A live brush holder has to be mounted on an earthed steel flange; 400 mounts a year. Datum: the axis of the holder's M10 stud, at the holder's seat.

- Flange: its face lies 30.8 mm in front of the axis. It rises 30 mm above the seat. Two M6 bolts, 14 mm to each side and 10 mm below the seat, come through it.
- Holder: 26 mm wide and 46 mm long underneath, its long side at 49 degrees to the flange. It must not turn.
- Stud: reaches 49 mm below the seat, with 16 mm nuts and 20 mm washers, tightened by a socket wrench. Two cable lugs sit between the nuts: one points along the holder's outward normal, the other to the rear. They must not twist.
- A 12 mm welding cable hangs down, its centre 20 mm behind the stud. It needs a fixing so that its bare end cannot swing against metal: a saddle with two M4 screws, 26 mm apart.

Current is 300 A. Spatter falls here, and no live nut may be touched.

The part must insulate, stay stiff under bolts and stand warmth from the lugs. Phenolic laminate does this and mills without a mould.

The block is 46 mm wide. A 4 mm deep groove, 26.2 mm wide at 49 degrees, keeps the holder from turning. The floor under it is 20 mm thick, with the M6 holes at mid-height. That leaves 6.7 mm of laminate between bolt hole and holder, and about 5.4 mm between bolt hole and stud hole.

Above the block, the holder's front corner stands only 4.9 mm from the earthed flange, and with nothing between, spatter can bridge that gap. So the block's front face lies 1 mm behind the flange's, to take a 1 mm sheet of the same laminate, clamped between block and flange. The sheet is a piece of its own, 46 mm wide and 91 mm high, with two 6.6 mm holes for the bolts. It reaches from the shroud's lower end to 35 mm above the seat, 5 mm higher than the flange.

Behind, the holder's rear corner overhangs the block. On a plain rear face, the washer of an earthed bolt would lie only 4 mm below it, and spatter can bridge that gap as well. So both bolt heads, with their 12 mm washers, are sunk into the block's rear face, in counterbores 13 mm wide and 10 mm deep, and the bolts are 10 mm shorter than a plain face would need: M6 x 55. Washer and head take 7.6 mm, so the heads end 2.4 mm inside the face and nothing earthed stands under the corner. That leaves 3.5 mm of laminate between counterbore and holder.

Below the floor, a shroud reaches down 36 mm, 7 mm past the stud's end. Its 28 mm bore takes a socket wrench. Two slots, 13 mm wide, let the lugs out and stop them from twisting.

The shroud alone doesn't keep fingers off: its bore is open below, and the lower nut ends only about 10 mm up it. So a silicone cap goes over that nut and the stud's end, once the nut is tight: for a 16 mm nut, at least 12 mm deep inside, and at most 26 mm across and 18 mm long.

Behind the stud, a leg goes 18 mm lower. The cable lies against it, sunk 1.5 mm, and two holes for M4 threads take the saddle.

CAD program (CadQuery, mm):

```python
"""Insulator. Keeps the welding current out of the flange; its groove sets the holder at 49 degrees to it.

The origin is on the stud's axis at the underside of the floor, 20 mm below the holder's seat; +y points to the rear."""

from math import cos, radians, sin
import cadquery as cq

CLEAR = {3: 3.2, 4: 4.5, 5: 5.5, 6: 6.6, 8: 9, 10: 10.5}
CRADLE_W = 130
BRUSH_TRACK, BRUSH_ANGLE = 146, 139  # these set the stud's distance from the flange and the holder's angle
HOLDER = (26, 46)
BRUSH_PLAY = 0.2
INSULATOR, INSULATOR_FLOOR, INSULATOR_GROOVE, INSULATOR_PITCH = (46, 49), 20, 4, 28
BARRIER_T = 1  # a laminate sheet, clamped between flange and block, keeps spatter from bridging flange and holder
SCREW_CBORE, SCREW_CBORE_DEPTH = 13, 10  # sinks the earthed bolts' heads and washers, away from the holder's rear corner
SHROUD_H, SHROUD_BORE, LUG_SLOT = 36, 28, 13  # the insulator shrouds the stud; its bore takes a socket wrench, then a silicone cap over the nut, and its slots keep both lugs from turning
LEG_H, LEG_T, LEG_GROOVE = 18, 12, 1.5  # below the shroud; the welding cable is clamped to it, so its bare end can't swing against metal
SADDLE_PITCH = 26
LEAD_D = 12
LEAD_AT = 20
BRUSH_Y = BRUSH_TRACK * sin(radians(BRUSH_ANGLE))
INSULATOR_Y = (CRADLE_W + INSULATOR[1]) / 2 + BARRIER_T - BRUSH_Y


def polar(r, angle):
    return r * cos(radians(angle)), r * sin(radians(angle))


INSULATOR_SCREWS = [(side * INSULATOR_PITCH / 2, INSULATOR_FLOOR / 2) for side in (-1, 1)]
GROOVE_W = HOLDER[0] + BRUSH_PLAY
LEG_FACE = LEAD_AT + LEAD_D / 2 - LEG_GROOVE
SHROUD_Y = (INSULATOR_Y - INSULATOR[1] / 2, LEG_FACE + LEG_T)
SADDLE_Z = -SHROUD_H - LEG_H / 2
SADDLE_SCREWS = [(side * SADDLE_PITCH / 2, SADDLE_Z) for side in (-1, 1)]
LUG_SLOTS = [(90, LEAD_AT + (LEAD_D - LUG_SLOT) / 2), (BRUSH_ANGLE, INSULATOR[0])]  # direction and length, for the lead's lug and the braid's

block = cq.Workplane("XY", origin=(0, INSULATOR_Y, 0)).box(
    *INSULATOR, INSULATOR_FLOOR + INSULATOR_GROOVE, centered=(True, True, False)
)
groove = (
    cq.Workplane("XY", origin=(0, 0, INSULATOR_FLOOR))
    .box(GROOVE_W, 2 * INSULATOR[1], INSULATOR_GROOVE, centered=(True, True, False))
    .rotate((0, 0, 0), (0, 0, 1), BRUSH_ANGLE)
)
block = block.cut(groove)

for front_y, depth in ((SHROUD_Y[0], SHROUD_H), (LEG_FACE, SHROUD_H + LEG_H)):
    block = block.union(
        cq.Workplane("XY", origin=(0, front_y, -depth))
        .box(INSULATOR[0], SHROUD_Y[1] - front_y, depth, centered=(True, False, False))
    )

bore = cq.Workplane("XY").circle(SHROUD_BORE / 2).extrude(-SHROUD_H - LEG_H)
for angle, length in LUG_SLOTS:
    bore = bore.union(
        cq.Workplane("XY")
        .center(*polar(length / 2, angle))
        .slot2D(length + LUG_SLOT, LUG_SLOT, angle)
        .extrude(-SHROUD_H - LEG_H)
    )
block = block.cut(bore)
block = block.cut(cq.Workplane("XY").circle(CLEAR[10] / 2).extrude(INSULATOR_FLOOR + INSULATOR_GROOVE, both=True))

block = block.cut(
    cq.Workplane("XZ").pushPoints(INSULATOR_SCREWS).circle(CLEAR[6] / 2).extrude(INSULATOR[1], both=True)
)
block = block.cut(
    cq.Workplane("XZ", origin=(0, INSULATOR_Y + INSULATOR[1] / 2, 0))
    .pushPoints(INSULATOR_SCREWS)
    .circle(SCREW_CBORE / 2)
    .extrude(SCREW_CBORE_DEPTH)
)
block = block.cut(cq.Workplane("XZ").pushPoints(SADDLE_SCREWS).circle(4 / 2).extrude(-SHROUD_Y[1]))

result = block
```
